- Left half of a counter robot's hollow airliner stand, with half the fin and one tailplane. 1,000 a year, indoors.
- Datum: counter z 0, on the head's axis; x left, y back. Millimetres.
- Right half: at x 0; 3 × 8 dowel at y 108, z 158.
- Wing and nose follow an ellipsoid, half-axes 134, 173, 99, centre (0, −48, 81).
- Nose edge: (y −158, z 30) to (−116, 118), corner radius 22.
- Wing: two 2.9 screws from inside, into bosses that begin at x 138; y −23 and −109, z 61.
- Deck: oval 244 × 266 about y −59; screws from below at (34, 16), (58, −26).
- Bin wall: y −60 to −57.
- M8 socket: y 125.5, z 59, facing back.
- Eight window films, 12.5 × 18.5 × 0.5: first at y −94, z 97.5; steps 17.6 and 1.2.
- Pads underneath: 3.5 high.
- Loads: 50 N down through the deck; 5 N of lighters.

The brief joins many neighbours on one curved skin, so I mould the half in ABS and draw it sideways. The windows face that way and need no slides: the last seat is turned 29 degrees from the draw, and the seats' edges flare by 31. The flat seats are 1.2 mm deep in the middle, because the skin curves away by nearly 0.6 mm toward top and bottom; seats of 0.8 mm would be only 0.2 mm deep there, and the 0.5 mm films would stand 0.3 mm proud. At 1.2 mm the films lie about 0.1 mm under the skin even there, and 1.8 mm of wall is left behind the seats. Fin and tailplane come in the same shot.

The wall is 3 mm, and 2.6 mm at the keel's seam; toward the tips of tailplane and fin it thins to about 2 mm. A flat keel at z 3.5 takes the pads and the deck's screws; one slide forms it and its holes. The melt enters a hollow boss under the wing at y −42, about 160 mm from the front end and 175 mm from the rear, and the wing hides the mark.

Wells reach out to x 138, so short screws hold the wing from inside. Two ribs form the bin wall's slot, and a boss in the fin takes the dowel. Along keel, belly, tail and fin a lip 1.5 mm long, half the wall thick, lines up the other half for bonding. At the nose the outer half of the wall is cut back, leaving a lip 6 mm wide below and 14 mm at the sides to bond to.

The part in build123d (millimetres):

```python
"""Left hull."""

import functools
import math
from build123d import *

STAND_WALL = 3
INNER_WALL = 2.2
RIB = 1.4
DRAFT = 0.7
SEAM = 0.1  # play in lips, rebates and bonded seats
FAR = 500  # past everything
BOSS_D = 6
CLEAR_D = 3.2
WELL_D, WELL_WALL = 6.4, 1.5  # a sunk screw's well, at its floor
DECK_Z = 106
DECK_FRONT = -60
DECK_POSTS = [(side * x, y) for side in (1, -1) for x, y in ((34, 16), (58, -26))]
HULL_AXES, HULL_Y, HULL_Z, KEEL_Z = (134, 173, 99), -48, 81, 3.5
COCKPIT_A, COCKPIT_B, COCKPIT_Y, RIM_LAND = 122, 133, -59, 2
NOSE_TOP_Y, NOSE_LOW_Y, NOSE_LOW_Z, NOSE_CORNER = -116, -158, 30, 22
NOSE_LAP, NOSE_SIDE_LAP = 6, 14  # the hull's white lip behind the clear nose: below, and up the sides
NOSE_LEAN = (NOSE_TOP_Y - NOSE_LOW_Y) / (DECK_Z + 12 - NOSE_LOW_Z)
NOSE_KEY_W = 16  # at its lowest the nose keeps its full wall, for the gate; that keys it in the hull's lip too
WING_AT = (85, -66, 61)
WING_SCREWS, TENON_X = [(WING_AT[1] + 43, WING_AT[2]), (WING_AT[1] - 43, WING_AT[2])], 138
FIN_AT, FIN_AXES = (0, 108, 118), (11, 24, 55)
TAILPLANE_AT, TAILPLANE_AXES = (0, 97, 90), (98, 31, 15)
WINDOWS, WINDOW_Y, WINDOW_PITCH, WINDOW_Z, WINDOW_RISE = 8, -94, 17.6, 97.5, 1.2
WINDOW_W = 12.5
WINDOW_H = 18.5
WINDOW_R = 5
PANE_SUNK = 1.2  # in the middle of a window; the skin curves away by nearly 0.6 toward its top and bottom
BIN_WALL_T = 3
SOCKET_Z, SOCKET_Y, SOCKET_BOSS_D = 59, 125.5, 24  # 5.5 x 2.1 barrel socket with an M8 thread
SEAM_LIP_H, SEAM_LIP_FRONT, SEAM_LIP_TOP, FIN_PIN_Z = 1.5, -170, 150, 158  # a lip lines the halves up along keel, belly, tail and fin
GATE_Y, GATE_D = -42, 16  # the boss under the wing where the melt enters a hull half
CHIN_W, CHIN_L, CHIN_Y, CHIN_SUNK = 60, 8, -185, 1  # the long recess under the nose
SIDE_HOLE_D, SIDE_HOLE_Y, SIDE_HOLE_Z = 4, 25, 83  # under the last window
UP = (0, 0, 1)
FRONT = (0, -1, 0)
LEFT = (1, 0, 0)
RIGHT = (-1, 0, 0)


def tan(a):
    return math.tan(math.radians(a))


def slab(x=(-FAR, FAR), y=(-FAR, FAR), z=(-FAR, FAR)):
    return Solid.make_box(x[1] - x[0], y[1] - y[0], z[1] - z[0], Plane((x[0], y[0], z[0])))


def rod(at, way, d, length):
    return Solid.make_cylinder(d / 2, length, Plane(at, z_dir=way))


def pin(at, way, d, length, draft=DRAFT):
    """A boss or core pin: d across at its tip, and widening by its draft along way."""
    return Solid.make_cone(d / 2, d / 2 + length * tan(draft), length, Plane(at, z_dir=way))


def blade(at, way, across, w, t, length, draft=DRAFT):
    """A rib: w (along across) by t at its tip, and thickening by its draft along way."""
    more = length * tan(draft)
    plane = Plane(at, x_dir=across, z_dir=Vector(across).cross(Vector(way)))
    return Solid.make_wedge(w, length, t, -more, -more, w + more, t + more).moved(plane.location * Pos(-w / 2, 0, -t / 2))


def ellipsoid(axes, at, inset=0, turn=(0, 90, 0), shear=0):
    """turn lays the ball's poles and seam where no cut meets them; shear pushes its crown along x."""
    a, b, c = (v - inset for v in axes)
    ball = Solid.make_sphere(1).moved(Rot(*turn))
    return ball.transform_geometry(Matrix([[a, 0, shear * c, at[0]], [0, b, 0, at[1]], [0, 0, c, at[2]], [0, 0, 0, 1]]))


@functools.cache
def fuselage(inset=0):
    return ellipsoid(HULL_AXES, (0, HULL_Y, HULL_Z), inset, (0, 0, 180))


def floor_z(x):
    """Height of the hull's inner floor, which rises from the seam by its draft."""
    return KEEL_Z + STAND_WALL - 0.4 + abs(x) * tan(DRAFT)


def over_floor(lift=0):
    """All above the hull's inner floor."""
    return Solid.extrude(Face(Wire.make_polygon([(x, -FAR, z + lift) for x, z in ((-200, floor_z(200)), (0, floor_z(0)), (200, floor_z(200)), (200, FAR), (-200, FAR))])), (0, 2 * FAR, 0))


@functools.cache
def hull_body(inset=0):
    """The left half of fuselage, fin, tailplane and socket boss; an inner one reaches past the seam."""
    with BuildPart() as body:
        add(fuselage(inset))
        add(over_floor(inset - STAND_WALL) if inset else slab(z=(KEEL_Z, FAR)), mode=Mode.INTERSECT)
        add(ellipsoid(TAILPLANE_AXES, TAILPLANE_AT, inset, (90, 90, 0)))
        add(ellipsoid(FIN_AXES, FIN_AT, inset))
        add(Solid.make_cylinder(SOCKET_BOSS_D / 2 - inset, 25, Plane((0, SOCKET_Y - inset, SOCKET_Z), x_dir=RIGHT, z_dir=FRONT)))
        add(slab(x=(-2 if inset else 0, FAR), z=(-FAR, 160)) + slab(x=(-2 if inset else 0, FAR), y=(80, FAR)), mode=Mode.INTERSECT)
    return body.part.solid()


def cockpit(grow, z0, z1, draft=0):
    """The upright oval of the cockpit; draft narrows it toward z0."""
    ovals = [Wire.make_ellipse(COCKPIT_B + more, COCKPIT_A + more, Plane((0, COCKPIT_Y, z), x_dir=FRONT)) for more, z in ((grow - (z1 - z0) * tan(draft), z0), (grow, z1))]
    return Solid.make_loft(ovals, ruled=True)


@functools.cache
def over_rim():
    """All above the cockpit's rim."""
    a, b = COCKPIT_A + RIM_LAND, COCKPIT_B + RIM_LAND
    rim = [(y, HULL_Z + HULL_AXES[2] * math.sqrt(1 - (a / HULL_AXES[0]) ** 2 * (1 - ((y - COCKPIT_Y) / b) ** 2) - ((y - HULL_Y) / HULL_AXES[1]) ** 2)) for y in range(-221, 80, 20)]
    with BuildPart() as above:
        with BuildSketch(Plane.YZ):
            with BuildLine():
                Spline(rim)
                Polyline(rim[-1], (rim[-1][0], 220), (rim[0][0], 220), rim[0])
            make_face()
        extrude(amount=160, both=True)
    return above.part.solid()


@functools.cache
def nose_zone(grow=0, ahead=0):
    """Where the hull gives way to the clear nose; ahead brings its slanted edge forward."""
    low, high = [(NOSE_LOW_Y + NOSE_LEAN * (z - NOSE_LOW_Z) + (grow - ahead) * math.hypot(1, NOSE_LEAN), z) for z in (NOSE_LOW_Z - grow, 200)]
    with BuildPart() as zone:
        with BuildSketch(Plane.YZ) as outline:
            Polygon((-260, low[1]), low, high, (-260, high[1]), align=None)
            fillet(outline.vertices().group_by(Axis.Y)[0].sort_by(Axis.X)[-1], NOSE_CORNER + grow)
        extrude(amount=160, both=True)
    return zone.part.solid()


def nose_opening(grow=0):
    """All ahead of the hull's lip."""
    return nose_zone(grow - NOSE_LAP, NOSE_SIDE_LAP - NOSE_LAP)


def window_seat(k, side):
    """The floor of cabin window k, counted from the front."""
    y, z = WINDOW_Y + k * WINDOW_PITCH, WINDOW_Z + k * WINDOW_RISE
    a, b, c = HULL_AXES
    x = side * a * math.sqrt(1 - ((y - HULL_Y) / b) ** 2 - ((z - HULL_Z) / c) ** 2)
    out = Vector(x / a**2, (y - HULL_Y) / b**2, (z - HULL_Z) / c**2).normalized()
    return Plane((x, y, z), x_dir=Vector(UP).cross(out), z_dir=out).offset(-PANE_SUNK)


def tenons(wall, start=110):
    """The hull's sunk wing screws: the outside if wall is WELL_WALL, the bore if it is 0."""
    tip = TENON_X - INNER_WALL * (1 - wall / WELL_WALL)
    return [pin((tip, y, z), RIGHT, WELL_D + 2 * wall, tip - start) for y, z in WING_SCREWS]


def gate_boss(inset):
    return pin((TENON_X - inset, GATE_Y, WING_AT[2]), RIGHT, GATE_D - 2 * inset, 14 + inset, 2)


def keel_holes():
    """For the deck's screws."""
    return [rod((x, y, 0), UP, CLEAR_D, 8) for x, y in DECK_POSTS if x > 0]


def chin_recess():
    """All under the floor of the recess, on both sides of the seam."""
    with BuildPart() as recess:
        with BuildSketch(Plane.XY.offset(NOSE_LOW_Z)):
            with Locations((0, CHIN_Y)):
                SlotOverall(CHIN_W, CHIN_L)
        extrude(amount=-2 * NOSE_LOW_Z, taper=-1)
        add(fuselage(CHIN_SUNK), mode=Mode.SUBTRACT)
    return recess.part


def nose_key(grow=0):
    return slab(x=(-NOSE_KEY_W / 2 - grow, NOSE_KEY_W / 2 + grow), z=(0, NOSE_LOW_Z + 2 * NOSE_LAP))


@functools.cache
def hull_half():
    """What both halves have, as the left one."""
    ribs = [blade((HULL_AXES[0] - 12, y, HULL_Z), LEFT, UP, 40, RIB + 0.2, 15) for y in (DECK_FRONT - 1.2, DECK_FRONT + BIN_WALL_T + 1.2)]  # slot for the bin wall
    ribs += [pin((0, FIN_AT[1], FIN_PIN_Z), LEFT, BOSS_D, 12) - rod((0, FIN_AT[1], FIN_PIN_Z), LEFT, 3 + 1.5 * SEAM, 12)]  # dowel boss in the fin
    with BuildPart() as hull:
        add([hull_body(), *tenons(WELL_WALL), gate_boss(0)])
        add([hull_body(STAND_WALL) - ribs, gate_boss(STAND_WALL)], mode=Mode.SUBTRACT)
        add([over_rim(), cockpit(0, DECK_Z + 2, 200)], mode=Mode.SUBTRACT)
        add(nose_opening(), mode=Mode.SUBTRACT)
        add(nose_zone() - fuselage(STAND_WALL / 2), mode=Mode.SUBTRACT)  # rebate for the nose
        add(nose_zone() & nose_key(2 * SEAM), mode=Mode.SUBTRACT)
        add(tenons(0), mode=Mode.SUBTRACT)
        add([rod((TENON_X, y, z), RIGHT, CLEAR_D, 4) for y, z in WING_SCREWS], mode=Mode.SUBTRACT)
        add([*keel_holes(), chin_recess(), rod((HULL_AXES[0], SIDE_HOLE_Y, SIDE_HOLE_Z), RIGHT, SIDE_HOLE_D, 25)], mode=Mode.SUBTRACT)
        add(Solid.make_cylinder(4 + SEAM, 10, Plane((0, SOCKET_Y + 1, SOCKET_Z), x_dir=RIGHT, z_dir=FRONT)), mode=Mode.SUBTRACT)
        with BuildPart(mode=Mode.PRIVATE) as recess:
            for up, more in ((0, SEAM), (2, SEAM + 1.2)):  # flares by 31 degrees; the last window is turned 29 from the draw
                with BuildSketch(Plane.XY.offset(up)):
                    RectangleRounded(WINDOW_W + 2 * more, WINDOW_H + 2 * more, WINDOW_R + more)
            loft(ruled=True)
        add([recess.part.moved(window_seat(k, 1).location) for k in range(WINDOWS)], mode=Mode.SUBTRACT)
    return hull.part


def seam_prism(inset, grow=0):
    """The hull's section at the seam, drawn out into the right half, where the lip runs; it leaves the socket's boss out."""
    section = hull_body(inset).intersect(Face.make_rect(FAR * 2, FAR * 2, Plane.YZ)).faces()[0]
    reach = slab(y=(SEAM_LIP_FRONT - grow, FAR), z=(0, SOCKET_Z - SOCKET_BOSS_D / 2 - 2 + grow)) + slab(y=(FIN_AT[1], FAR), z=(SOCKET_Z + SOCKET_BOSS_D / 2 + 2 - grow, SEAM_LIP_TOP + grow))
    return Solid.extrude(section, (-SEAM_LIP_H - 2 * grow, 0, 0)) & reach


with BuildPart() as hull:
    add(hull_half())
    add(seam_prism(STAND_WALL / 2) - seam_prism(STAND_WALL, SEAM))  # lip

result = hull.part
```
